We need the upright that carries the motor of a small ball screw slide and passes its thrust to the base: 247.5 N along the screw at peak, with no more than 0.005 mm of bending at the axis.

Datum is the screw's axis in the motor's face. The motor is NEMA 14: pilot 22 x 2, four M3 on a 26 square. Its M3 x 12 screws may enter it by 3.25 and no more, since other screws come from behind. The base's seat is 35 wide and 27 below the axis. Two M4 come up 6.5 past it, 7.5 from the motor's face and 6 either side of centre; two 3 mm dowels stand 4 proud at 13 either side. The rail ends 15.5 from the motor's face. A home sensor, 6 thick, goes on one side with two M3 x 12, 5.5 from the motor's face, 4.5 below and 3.5 above the axis. The 8 mm screw passes through. 2,000 a year, indoors.

Bending sets the thickness. As a plain plate 35 wide, loaded 27 mm above its foot, 15 mm bends 0.0024 mm at 247.5 N; 10 mm would bend 0.008 and miss the limit. Fifteen also stays clear of the rail's end.

It is milled from 6061-T6 flat bar and anodised. Foot, motor face and pilot bore are cut in one set-up, so the motor stands square and at the right height without fitting. The 22 mm bore goes right through and lets the screw pass.

The motor's screws go in from the carriage side. Their counterbores are 6.25 deep, which leaves 8.75 mm under the heads, so an M3 x 12 enters the motor by exactly 3.25. The sensor's threads run through about 7 mm of wall into the bore; its screws use 6 of that. The dowel holes are 3.03 mm for a slip fit, and the M4 threads are 8 deep.

CAD program (build123d, mm):

```python
"""Motor bracket. Origin: on the screw's axis, in the motor's face."""

from math import radians, tan
from build123d import *

PITCH = {1.6: 0.35, 2: 0.4, 3: 0.5, 4: 0.7}
CLEAR = {1.6: 1.8, 2: 2.4, 3: 3.4, 4: 4.5}
CBORE = {2: 5, 3: 6, 4: 8}
DRILL_POINT, TAP_RUNOUT, MOUTH = 140, 3, 0.2  # run-out in pitches
EDGE = 0.25
LEAD_IN = 0.5
WIDTH = 35
BASE_T = 8
AXIS_Z = 35
FOOT_SCREW_Y = 6
FOOT_THREAD = 8
DOWEL_Y = 13
DOWEL_SLIP = 3.03
DOWEL_DEPTH, DOWEL_DRILL, REAM_RUNOUT = 4.3, 2.8, 0.7
FOOT_Z = BASE_T - AXIS_Z
BRACKET_T, BRACKET_CORNER = 15, 1
BRACKET_SINK = 6.25
PILOT_D = 22
BOLT_SQUARE = 26
BOLTS = [(a * BOLT_SQUARE / 2, b * BOLT_SQUARE / 2) for a, b in ((1, 1), (-1, 1), (-1, -1), (1, -1))]
SENSOR_X, SENSOR_Z, SENSOR_PITCH = -5.5, -0.5, 8


def both(value):
    return -value, value


def turned(*outline):
    """A body of revolution about z through (radius, z) points."""
    with BuildPart() as body:
        with BuildSketch(Plane.XZ):
            with BuildLine():
                Polyline(*outline, close=True)
            make_face()
        revolve(axis=Axis.Z)
    return body.part


def point_length(d):
    return d / 2 / tan(radians(DRILL_POINT / 2))


def blind(d, depth, drill, runout, mouth=MOUTH):
    """A chamfered hole, tapped or reamed to d, with the drilled hole beyond it."""
    end = depth + runout
    return turned((0, 0), (d / 2 + mouth, 0), (d / 2, -mouth), (d / 2, -depth), (drill / 2, -depth), (drill / 2, -end), (0, -end - point_length(drill)))


def tapped(d, depth, mouth=MOUTH):
    return blind(d, depth, d - PITCH[d], TAP_RUNOUT * PITCH[d], mouth)


def dowel_hole(d):
    return blind(d, DOWEL_DEPTH, DOWEL_DRILL, REAM_RUNOUT)


def bored(d, depth, lead_in=MOUTH):
    """A flat-bottomed hole with a lead-in."""
    return turned((0, 0), (d / 2 + lead_in, 0), (d / 2, -lead_in), (d / 2, -depth), (0, -depth))


def facing(normal, points):
    """Places on a face, each with its z out of the metal."""
    return [Plane(origin=p, z_dir=normal).location for p in points]


def bracket_outline():
    with BuildSketch() as outline:
        with Locations((0, FOOT_Z)):
            Rectangle(WIDTH, WIDTH / 2 - FOOT_Z, align=(Align.CENTER, Align.MIN))
        chamfer(outline.vertices().group_by(Axis.Y)[-1], BRACKET_CORNER)
    return outline.sketch


with BuildPart() as bracket:
    with BuildSketch(Plane.YZ):
        add(bracket_outline())
    extrude(amount=-BRACKET_T)
    chamfer(bracket.faces().filter_by(Axis.X).edges(), EDGE)
    with Locations(Plane.YZ):
        Hole(PILOT_D / 2)  # H7
    chamfer(bracket.edges().filter_by(GeomType.CIRCLE), LEAD_IN)
    with Locations(*facing((-1, 0, 0), [(-BRACKET_T, y, z) for y, z in BOLTS])):
        CounterBoreHole(CLEAR[3] / 2, CBORE[3] / 2, BRACKET_SINK)
    with Locations(*facing((0, -1, 0), [(SENSOR_X, -WIDTH / 2, SENSOR_Z + z) for z in both(SENSOR_PITCH / 2)])):
        add(bored(3, WIDTH / 2), mode=Mode.SUBTRACT)
    with Locations(*facing((0, 0, -1), [(-BRACKET_T / 2, y, FOOT_Z) for y in both(FOOT_SCREW_Y)])):
        add(tapped(4, FOOT_THREAD), mode=Mode.SUBTRACT)
    with Locations(*facing((0, 0, -1), [(-BRACKET_T / 2, y, FOOT_Z) for y in both(DOWEL_Y)])):
        add(dowel_hole(DOWEL_SLIP), mode=Mode.SUBTRACT)

result = bracket.part
```
